- Sets one end of a slide's stroke: a steel or iron plate comes to rest against its outer end.
- It screws into an aluminium lug with M27 x 1.5 thread, 60 mm long. Datum: the lug's outer face.
- The plate stops 34 mm outside that face at the front of the machine and 36 mm at the rear. Trimming adds up to 15 mm.
- At the front it also passes a 28 mm hole in a 16 mm plate. A 6 mm lock nut holds it at either end.
- It can be turned only from the inner end, above a surface 11 mm below its axis.
- Load: up to 7,850 N along the axis. At least 27 mm of thread must stay engaged.
- Make 600 a year, one type for both ends.

One headless bolt serves both ends. It is C45 bar threaded over its full 80 mm, so it passes the 28 mm hole and the lock nut can sit anywhere along it. At the basic setting 46 mm is engaged at the front and 44 at the rear. After 15 mm of trim, 31 and 29 mm remain.

The load is light for the section: 7,850 N on the 25.2 mm thread root, 497 mm², is 16 MPa. The diameter comes from the lug's thread.

The inner end has a broached 12 mm hexagon socket, 12 deep, over a hole drilled 16 deep so that the chips have somewhere to go. The key measures under 14 mm across its corners and clears the surface below. The stop face is finished with the bolt held in a threaded bush, so it is square to the thread.

The part in FreeCAD (millimetres):

```python
"""Stop bolt. z = 0 is the socket end."""

import math
import FreeCAD as App
import Part
from FreeCAD import Vector

LEAD = 1  # lead-in of the key's socket
EDGE = 0.5  # lead-in of a drilled hole where no other is given
DRILL_POINT = 140
STOP_D = 27
BOLT_L, BOLT_END, BOLT_KEY, BOLT_KEY_DEPTH, BOLT_KEY_DRILL = 80, 1.2, 12, 12, 16  # the key comes in at the inner end, over the surface 11 below the axis


def slope(degrees):
    return math.tan(math.radians(degrees))


def point_of(d):
    """Height of a drill's point."""
    return d / 2 / slope(DRILL_POINT / 2)


def half_section(*points):
    """Half the section of a round piece about Z, from (diameter, z) corners."""
    corners = [Vector(d / 2, 0, z) for d, z in points]
    return Part.Face(Part.makePolygon(corners + corners[:1]))


def drilled(d, depth, lead=EDGE):
    """A blind hole down from z = 0 that ends in the drill's point."""
    mouth = [(d + 2 * lead, 0), (d, -lead)] if lead else [(d, 0)]
    section = half_section((0, 0), *mouth, (d, -depth), (0, -depth - point_of(d)))
    return section.revolve(Vector(0, 0, 0), Vector(0, 0, 1), 360)


bolt = Part.makeCylinder(STOP_D / 2, BOLT_L)
bolt = bolt.makeChamfer(BOLT_END, [e for e in bolt.Edges if isinstance(e.Curve, Part.Circle)])
bolt = bolt.cut(drilled(BOLT_KEY, BOLT_KEY_DRILL, LEAD).rotated(Vector(0, 0, 0), Vector(0, 1, 0), 180))

key_r = BOLT_KEY / 2 / math.cos(math.radians(30))
corners = [
    Vector(key_r * math.cos(math.radians(60 * i)), key_r * math.sin(math.radians(60 * i)), 0)
    for i in range(6)
]
key = Part.Face(Part.makePolygon(corners + corners[:1])).extrude(Vector(0, 0, BOLT_KEY_DEPTH))
bolt = bolt.cut(key).removeSplitter()

result = bolt
Part.show(result)
```
